- Holds a loudspeaker behind the grille of a robot's skirt. The skirt must come off without it.
- Datum: axis of a 40 mm square mast; y rearward, z from the floor.
- Mast: two M4 rivet nuts on its front face at z 776 and 798. Their heads stand out to y −21.
- Speaker: 78 square, 35 deep, 178 g, centred at x 0, z 877, facing forward. Its mounting face lies at y −75, with four M3 holes on 63 square; its cone is 70 across.
- Skirt's inside at z 920: an ellipse of half-axes 102 across and 89 fore and aft; wider below.
- Dry interior. 200 a year.

The speaker's face is 54 mm ahead of the mast's rivet nuts and well above them, which suits a Z-shaped sheet with two bends. I cut it by laser from 2 mm 5052 aluminium, which bends at an inside radius of 2 and needs no coating indoors.

The front panel is 86 wide, 4 mm more than the speaker on each side. At its top corners it still clears the skirt by over 3 mm. A 70 mm opening lets the sound through.

A shelf at z 816 runs back below the speaker and narrows to a foot 36 wide, within the mast's face. The foot hangs down to z 766, so both screws are reached from the front, below the speaker.

Speaker and panel bend the foot by less than 0.1 N m. Across a screw hole, 31 × 2² / 6 = 21 mm³, that stays under 5 MPa.

The part in FreeCAD (millimetres):

```python
"""Speaker bracket."""

import FreeCAD as App
import Part
from FreeCAD import Vector

WAIST_Z = 945
GRILLE_Z = 877
CLEAR = {3: 3.4, 4: 4.5, 5: 5.5, 6: 6.6, 8: 9}
RIVNUT_HT = 1
SHEET_T = 2
TUBE = 40
SPEAKER_Y = -75
SPEAKER_HOLES = 63
SPEAKER_BORE = 70
BAFFLE_W, BAFFLE_SHELF_Z, BAFFLE_FOOT, BAFFLE_SCREW_ZS = 86, 816, (36, 766), (776, 798)  # foot: width, lower end
MAST_FACE = TUBE / 2 + RIVNUT_HT  # the heads of its rivet nuts
SIDES = (1, -1)  # left, right


def grid(x, y, at=(0, 0)):
    return [(at[0] + a * x / 2, at[1] + b * y / 2) for b in (-1, 1) for a in SIDES]


def holes(*sets):
    """Cylinders along -y, to be subtracted as round holes. Each set: a diameter and its places."""
    return [Part.makeCylinder(d / 2, 100, Vector(x, 0, z), Vector(0, -1, 0)) for d, spots in sets for x, z in spots]


def folded(corners, t, width):
    """A sheet t thick, bent twice at an inside radius of t, round its middle line: down, back and down."""
    (front, top), (_, shelf), (back, _), (_, foot) = corners
    h = t / 2
    outer = [(front - h, shelf - h), (back + h, shelf + h)]
    inner = [(front + h, shelf + h), (back - h, shelf - h)]
    outline = [(front - h, top), outer[0], inner[1], (back - h, foot),
               (back + h, foot), outer[1], inner[0], (front + h, top)]
    points = [Vector(-width / 2, y, z) for y, z in outline]
    sheet = Part.Face(Part.makePolygon(points + points[:1])).extrude(Vector(width, 0, 0))
    for radius, bends in ((2 * t, outer), (t, inner)):
        edges = [e for e in sheet.Edges
                 if any(e.CenterOfMass.distanceToPoint(Vector(0, y, z)) < 0.01 for y, z in bends)]
        sheet = sheet.makeFillet(radius, edges)
    return sheet


def mirrored(*corners):
    """The corners of an outline that is symmetrical about x = 0, from those of its half at +x."""
    return [(-x, y) for x, y in corners] + list(reversed(corners))


SPEAKER_SPOTS = grid(SPEAKER_HOLES, SPEAKER_HOLES, (0, GRILLE_Z))
BAFFLE_LINE = [(SPEAKER_Y - SHEET_T / 2, GRILLE_Z + BAFFLE_W / 2), (SPEAKER_Y - SHEET_T / 2, BAFFLE_SHELF_Z), (-MAST_FACE - SHEET_T / 2, BAFFLE_SHELF_Z), (-MAST_FACE - SHEET_T / 2, BAFFLE_FOOT[1])]

wide, slim = BAFFLE_W / 2, BAFFLE_FOOT[0] / 2
bracket = folded(BAFFLE_LINE, SHEET_T, BAFFLE_W)

# it narrows toward the mast
outline = mirrored((wide, SPEAKER_Y - 10), (wide, SPEAKER_Y + 10), (slim, -TUBE / 2 - 12), (slim, 0))[::-1]
points = [Vector(x, y, 0) for x, y in outline]
bracket = bracket.common(Part.Face(Part.makePolygon(points + points[:1])).extrude(Vector(0, 0, WAIST_Z)))

bracket = bracket.cut(holes((SPEAKER_BORE, [(0, GRILLE_Z)]), (CLEAR[3], SPEAKER_SPOTS), (CLEAR[4], [(0, z) for z in BAFFLE_SCREW_ZS])))

result = bracket.removeSplitter()
Part.show(result)
```
